- Keeps drips off a controller board inside an open-sided robot.
- Datum: the board's centre, on top of the tray it stands on; z up.
- Board: 160 x 100 mm, top at z = 13.6, with plugs along all edges. Their leads rise to about z = 50.
- Leads arrive from two sides: from the front (-x), between y = -43 and 11, and along the battery's side (-y).
- Room: x from -94 to 90, y from -61 to 60, z up to 65; on the way in up to 79, where a servo hangs. The 5 mm tray may be drilled and is reachable from below.
- It goes on last, when a deck already lies above. It can only come in from +y, over a rail that stands 8 mm above the tray.
- Water drips from leads and deck. Warm, with vibration.
- Quantity: 10 a year.

The way in decides the shape. The cover has to slide in from +y over a board that is already wired, so its -y side is left open. Its three screw posts stand outside the board's width and pass beside it. The leads from the front cross the front wall at about z = 30 and higher, while the servo lets the cover lift by 21 mm at most. A strip of wall or a post between the door and the open edge would run into them, at least 9 mm too low. So the door runs out to the open edge at y = -59, and that corner has no post: two posts stand on the +x side, at y = -55 and 45, and one in front at (-88, 45), which stays clear of the leads. Lifted 8 mm to pass the rail, the door's upper edge is at z = 55, about 5 mm above the highest leads. The corner without a post hangs from the roof, stiffened by the 11 mm of wall over the door and by the lip at the open edge. The tray's designer is asked for a 3.6 mm hole at (84.5, 45) instead of the one at (-84.5, -55). Screws come up from under the tray into 2.3 mm holes.

The shell is 171 x 113.5 mm and 58 mm high, with 1.6 mm walls. The roof's underside is at 56.4 mm, about 6 mm above the highest leads. The front wall has a door from y = -59 to 24, 47 mm high. Leads from the battery's side enter under the open edge, where a lip hangs down to z = 52 so that water falls off before it runs in.

It is printed in ASA, upside down on its roof. The walls and posts then grow straight up, and the door, which runs out at the lower edge, needs no bridge. Only the posts' outer sides, which start 1 mm off the bed, need a little support. One print replaces a folded box with brackets.

The model, in build123d:

```python
"""Controller cover. Roofs the board and shuts its outer sides. The leads come in from below, by the door in front and under the eave beside the battery."""

from build123d import *

COVER_X, COVER_Y, COVER_H, COVER_WALL, COVER_DOOR_Y, COVER_DOOR_H = 85.5, (-59, 54.5), 58, 1.6, (-59, 24), 47
COVER_SCREWS = [(84.5, 45), (84.5, -55), (-88, 45)]  # none between the door and the open edge, where it would sweep through the leads
Z = Vector(0, 0, 1)
ON_BASE = (Align.CENTER, Align.CENTER, Align.MIN)


def on(origin, z=Z, x=None):
    return Location(Plane(origin=origin, z_dir=z, x_dir=x) if x is not None else Plane(origin=origin, z_dir=z))


def pin(at, along, d, length, mode=Mode.ADD):
    with Locations(on(at, along)):
        Cylinder(d / 2, length, align=ON_BASE, mode=mode)


def bore(at, along, d, depth):
    pin(at, along, d, depth, Mode.SUBTRACT)


def brick(x, y, z, mode=Mode.ADD):
    with Locations((sum(x) / 2, sum(y) / 2, sum(z) / 2)):
        Box(x[1] - x[0], y[1] - y[0], z[1] - z[0], mode=mode)


near, far = COVER_Y
with BuildPart() as cover:
    brick((-COVER_X, COVER_X), COVER_Y, (0, COVER_H))
    fillet(cover.edges().filter_by(Axis.Z).group_by(Axis.Y)[-1], 3)
    chamfer(cover.edges().group_by(Axis.Z)[-1], 0.6)
    brick((COVER_WALL - COVER_X, COVER_X - COVER_WALL), (near, far - COVER_WALL), (0, COVER_H - COVER_WALL), Mode.SUBTRACT)
    brick((-COVER_X, COVER_WALL - COVER_X), COVER_DOOR_Y, (0, COVER_DOOR_H), Mode.SUBTRACT)  # door, out to the open edge, so that the cover slides in over the leads
    brick((-COVER_X, COVER_X), (near, near + COVER_WALL), (COVER_H - 6, COVER_H - 1))  # drip edge
    for x, y in COVER_SCREWS:
        pin((x, y, 0), Z, 7.6, COVER_H - 1)
        bore((x, y, 0), Z, 2.3, 10)

result = cover.part
```
